A 40 mm chromed piston rod leaves its air cylinder through a bush, which guides it and keeps the air in. Lengths count from the joint between the cylinder's front block and the flange ahead of it.

- Front block: aluminium, with a 54.00 mm bore 16 mm deep, then a 44 mm hole. The bore's mouth is tapered, from 55 mm to 54 mm over the first 1.5 mm, to lead an O-ring in.
- Flange: steel, with a 54.00 mm bore 20.5 mm deep, then a 44 mm hole.
- Rod: steel, 39.92 mm in diameter before it is chromed.
- The bush must also line these two up with each other.
- Air: 6 bar on the block's side. Dust and weld spatter on the flange's side.
- The rod slides 170 mm and back each cycle, for a million cycles. Side load is only the weight of rod and piston, about 60 N.
- The flange comes off for service, and the bush should then stay in the block.
- 300 a year.

One bronze sleeve can do all three jobs: guide, seal and line up. I turn it from phosphor bronze, which runs well on chrome, 36 mm long to fill both bores with half a millimetre to spare.

The rear 15 mm is 54.06 mm in diameter and pressed into the block, so it stays there. The rest is 53.95 mm and slides into the flange, which centres the two parts. The bore is cut to 40.03 mm, because the pressed end closes by about 0.03 mm. With 0.02 mm of chrome all round, the rod measures 39.96 mm and keeps 0.04 mm of play there.

Air has two ways out. An O-ring of 2 mm cord, in a groove 5 mm from the rear end, stops it outside. Inside, a 40 x 48 x 6 mm lip seal with a wiper sits near the front, where it also keeps dust off the bearing length. Over that groove 3 mm of wall is left, backed by the flange. The rear edges are tapered over 1.5 mm for pressing in and for the rod.

The model, in FreeCAD:

```python
"""Rod bush. Z runs forward from its rear end, which lies 16 mm behind the joint of block and flange."""

import FreeCAD as App
import Part
from FreeCAD import Vector

run = 0.05
tight = 0.06
close_in = 0.03  # what a bush's bore loses when it is pressed in
squeeze = 0.8
gland = 1.35
rod_d = 40
rod_bush_d = 54
rod_bush_in = 16
rod_bush_out = 20
rod_seal = (4, 6)
rod_seal_at = 26


def ring(outer_d, inner_d, z, width):
    outer = Part.makeCylinder(outer_d / 2, width, Vector(0, 0, z))
    return outer.cut(Part.makeCylinder(inner_d / 2, width, Vector(0, 0, z)))


def outer_groove(bore_d, cord, z, deep=squeeze):
    return ring(bore_d + 1, bore_d - 2 * deep * cord, z, round(gland * cord, 1))


rod_bush_l = rod_bush_in + rod_bush_out
rod_bush_outside = [
    ((rod_bush_d - 1) / 2, 0),
    ((rod_bush_d + tight) / 2, 1.5),
    ((rod_bush_d + tight) / 2, rod_bush_in - 1),
    ((rod_bush_d - run) / 2, rod_bush_in - 1),
    ((rod_bush_d - run) / 2, rod_bush_l),
]
rod_bush_inside = [
    ((rod_d + 1) / 2, 0),
    ((rod_d + close_in) / 2, 1.5),
    ((rod_d + close_in) / 2, rod_bush_l),
]

points = [Vector(r, 0, z) for r, z in rod_bush_outside + rod_bush_inside[::-1]]
profile = Part.Face(Part.makePolygon(points + points[:1]))

result = profile.revolve(Vector(0, 0, 0), Vector(0, 0, 1), 360)
result = result.cut(outer_groove(rod_bush_d, 2, 5))
result = result.cut(ring(rod_d + 2 * rod_seal[0], rod_d - 1, rod_seal_at, rod_seal[1] + 0.5))
Part.show(result)
```
